Behind the oil and petrol tanks of a small construction machine, a removable cover has to close the engine bay. Working from the king pin's axis, x rearward and heights from the ground, the frame's side plates have outer faces at y = ±408 and rear edges at x = 720, from 490 to 1,277 mm high. They are tapped M6 at x = 705, at 540, 880 and 1,230 mm. The filler caps, 62 mm across, are at x = 632, y = ±198, just above 1,045 mm, and are opened by hand with the cover on. Drain bosses of 26 mm diameter end at x = 725, y = ±198, 736 mm high. The engine stands on a deck whose top is 715 mm high. Above it a firewall along y = 0, ending at x = 716, shuts off the petrol tank, which is the one at y = +198. Warm air needs at least 0.04 m² to leave. Rain and hosing are daily; 100 covers a year.

The cover must come off easily and yet give access while it is on. One sheet of 2 mm DC01 is laser-cut, folded into a shallow U that goes over the side plates, and painted against rain and hosing. The U is 817 mm inside, which leaves 0.5 mm on each side. At 816 mm, exactly the width over the plates, paint and folding tolerance would leave it no room to slip on. Its flanges reach 30 mm forward of the plates' rear edges and take six M6 screws from the sides, through 7 mm holes. They also stiffen the face's upright edges. Across its 821 mm the face is plain 2 mm sheet, and a firm push in the middle bends it until it meets the firewall's edge, 6 mm behind.

Two windows of 220 × 190 mm, from 1,045 to 1,235 mm high, let a hand in to the filler caps. Rubber edge trim covers their cut edges and leaves 214 × 184 mm open. The drain bosses come through 34 mm holes with 4 mm all round, so oil can be drained without removing the cover.

Air leaves through 26 upright slots of 140 × 14 mm, in two rows below and above the drains. Together they open 26 × 1,918 mm² = 0.05 m², but the lower row lies under the engine deck, and half the upper row opens into the petrol tank's side of the firewall. The engine's own air has six whole slots, 6 × 1,918 = 11,508 mm², and the window at y = −198, about 39,100 mm² inside its trim. That makes 0.05 m², enough only as long as this window stays open. The panel runs from 495 to 1,275 mm high.

The model, in CadQuery:

```python
"""Back panel.

x runs rearward from the side plates' rear edges, 720 behind the king pin's axis; z is the height from the ground.
"""

import cadquery as cq


def grid(us, vs):
    return [(u, v) for u in us for v in vs]


def both(size, about=0):
    return (about - size, about + size)


SIDE_Y, SIDE_T = 402, 6
SIDE_OUT = SIDE_Y + SIDE_T
BACK_X = 720
TOP_Z = 1277
ENGINE_DECK_Z = 715
SKIN = 2
PANEL_Y = SIDE_OUT + 0.5 + SKIN  # 0.5 play on each side, so that the painted panel slips over the side plates
BACK_SCREWS = [(BACK_X - 15, z) for z in (540, 880, 1230)]
TANK_Y = 198
DRAIN_Z = 21
FILLER_WINDOWS, DRAIN_HOLE_D = [(y, 1140, 220, 190) for y in both(TANK_Y)], 34

z0, z1 = 495, TOP_Z - 2
panel = (
    cq.Workplane("XY", origin=(-30, 0, z0))
    .box(30 + 2 * SKIN, 2 * PANEL_Y, z1 - z0, centered=(False, True, False))
    .edges(">X and |Z")
    .fillet(2 * SKIN)
    .faces("<X or <Z or >Z")
    .shell(-SKIN)
)

# the fillers are reached through these
windows = (
    cq.Workplane("YZ")
    .pushPoints([opening[:2] for opening in FILLER_WINDOWS])
    .rect(*FILLER_WINDOWS[0][2:])
    .extrude(2 * SKIN)
    .edges("|X")
    .fillet(20)
)
drains = (
    cq.Workplane("YZ")
    .pushPoints(grid(both(TANK_Y), [ENGINE_DECK_Z + DRAIN_Z]))
    .circle(DRAIN_HOLE_D / 2)
    .extrude(2 * SKIN)
)
slots = (
    cq.Workplane("YZ")
    .pushPoints(grid(range(-300, 301, 50), (620, 850)))
    .slot2D(140, 14, 90)
    .extrude(2 * SKIN)
)
screws = (
    cq.Workplane("XZ")
    .pushPoints([(x - BACK_X, z) for x, z in BACK_SCREWS])
    .circle(7 / 2)
    .extrude(PANEL_Y, both=True)
)

result = panel.cut(windows).cut(drains).cut(slots).cut(screws)
```
